- Job: frame of a small indoor slide, holding guide rail and end plates in line. 3,000 a year.
- Datum: underside, motor end, centre line.
- Host: four M4 screws from below on 55 x 17 mm, centred at 47.5.
- Rail: 80 long, 9 wide, underside at height 3.2, centred at 47.5. Four M3 screws at 20 pitch reach 3 below it. Its side at +4.5 is the reference.
- Guide block: 20 wide, passes at height 5.2.
- End plates: 29.5 wide, 5.5 thick, ending at 0 and 95, feet at height 4.5. Each has two M3 threads 15 apart and a central 2.02 slot, 2.6 deep, all 3.25 from the end. They must stand square.
- Carriage: underside at 13.2; a rib 10 to 12 off centre hangs to 11.7.
- Loads: 60 N outward on a plate at height 26.7; on the rail, 25 N down and 1,720 N mm of pitching.

The section is constant, so I extrude a channel in 6063-T6, saw it to 95 mm and mill only what must be accurate. It is then black anodised.

The floor is 4.7 mm thick: full thread for the M4 screws, and 0.5 mm under the guide block. A groove 1.5 deep brings the rail down to 3.2. It is 9.3 wide, so the rail lies against one flank with 0.3 free at the other. Its R1.8 corners stay clear of the rail, which ends 2 mm short.

The 2 mm walls rise to 12.3, which leaves 0.9 under the carriage and 0.75 beside its rib. They are cut back 5.5 at each end. Their end faces, 7.8 high, square the plates, and a reamed hole for a 2 mm dowel centres each one.

Counterbores 3.1 deep hide the plate screws' 3 mm heads. At worst a plate pulls 60 x 22.2 / 3.25 = 410 N on its two screws.

The model, in build123d:

```python
"""Base. x along the slide from the motor's end, z up from the underside."""

from build123d import *

LENGTH, WIDTH = 95, 29.5
WALL_TOP, WALL = 12.3, 2
STEP = 4.5  # the plates' seats
FLOOR = 4.7  # as extruded
ROOT_R, RIM_R = 0.5, 0.3  # the profile's inside and outside corners
RAIL_SEAT = 3.2  # floor of the groove that aligns the rail
GROOVE_W, GROOVE_R = 9.3, 1.8  # the rail's reference side lies against one flank
DOWEL_D = 2
DOWEL_IN = 2.7
DOWEL_DRILL, UNDER_REAMER = 1.8, 0.6
MOUNT_PITCH = (55, 17)  # four M4 for the host machine; its screws must end within the floor, as the guide block passes 0.5 above
LEAD_IN = 0.3  # chamfer at the mouths of the dowel holes
CLEARANCE = {2.5: 2.8, 3: 3.4}
COUNTERBORE = {2.5: 5, 3: 5.9}
PLATE = 5.5
PLATE_SCREW_IN, PLATE_SCREW_PITCH = 3.25, 15
PLATE_SCREW_SINK = 3.1
RAIL_W = 9
RAIL_PITCH = 20
RAIL_HOLES = 4
GROOVE_Y = (RAIL_W - GROOVE_W) / 2


def grid(along, across, centre=0):
    return [(centre + i * along / 2, j * across / 2) for i, j in ((-1, -1), (1, -1), (1, 1), (-1, 1))]


RAIL_SPOTS = [((k - (RAIL_HOLES - 1) / 2) * RAIL_PITCH, 0) for k in range(RAIL_HOLES)]
RAIL_SCREW_SPOTS = [(LENGTH / 2 + x, y) for x, y in RAIL_SPOTS]
MOUNT_SPOTS = grid(*MOUNT_PITCH, LENGTH / 2)
PLATE_SPOTS = grid(LENGTH - 2 * PLATE_SCREW_IN, PLATE_SCREW_PITCH, LENGTH / 2)
DOWEL_SPOTS = [(PLATE_SCREW_IN, 0), (LENGTH - PLATE_SCREW_IN, 0)]
ON_FLOOR = (Align.CENTER, Align.CENTER, Align.MIN)
HANGING = (Align.CENTER, Align.CENTER, Align.MAX)


def turned(*outline):
    """A solid of revolution about z from (radius, z) corners."""
    with BuildPart() as solid:
        with BuildSketch(Plane.XZ):
            Polygon(*outline, align=None)
        revolve(axis=Axis.Z)
    return solid.part


def seat(d, deep):
    """A flat-bottomed bore below z = 0, with its lead-in."""
    return turned((0, 0), (d / 2 + LEAD_IN, 0), (d / 2, -LEAD_IN), (d / 2, -deep), (0, -deep))


def base_section():
    with BuildSketch() as section:
        Rectangle(WIDTH, WALL_TOP, align=(Align.CENTER, Align.MIN))
        with Locations((0, FLOOR)):
            Rectangle(WIDTH - 2 * WALL, WALL_TOP, align=(Align.CENTER, Align.MIN), mode=Mode.SUBTRACT)
        under, roots, rims = section.vertices().group_by(Axis.Y)
        fillet(under + rims, RIM_R)
        fillet(section.vertices().filter_by_position(Axis.Y, FLOOR, FLOOR), ROOT_R)
    return section.sketch


with BuildPart() as base:
    extrude(Plane.YZ * base_section(), amount=LENGTH, dir=(1, 0, 0))
    with Locations((PLATE / 2, 0, STEP), (LENGTH - PLATE / 2, 0, STEP)):
        Box(PLATE, WIDTH, WALL_TOP, align=ON_FLOOR, mode=Mode.SUBTRACT)
    with BuildSketch(Plane.XY.offset(RAIL_SEAT)):
        with Locations((LENGTH / 2, GROOVE_Y)):
            RectangleRounded(LENGTH - 2 * PLATE, GROOVE_W, GROOVE_R)
    extrude(amount=FLOOR, mode=Mode.SUBTRACT)
    with Locations(Plane.XY.offset(FLOOR)):
        with Locations(*RAIL_SCREW_SPOTS):
            Hole(3 / 2)
        with Locations(*MOUNT_SPOTS):
            Hole(4 / 2)
    with Locations(*[Location((x, y, 0), (180, 0, 0)) for x, y in PLATE_SPOTS]):
        CounterBoreHole(CLEARANCE[3] / 2, COUNTERBORE[3] / 2, PLATE_SCREW_SINK, STEP)
    with Locations(*[(x, y, STEP) for x, y in DOWEL_SPOTS]):
        add(seat(DOWEL_D, DOWEL_IN), mode=Mode.SUBTRACT)
        Cylinder(DOWEL_DRILL / 2, DOWEL_IN + UNDER_REAMER, align=HANGING, mode=Mode.SUBTRACT)

result = base.part
```
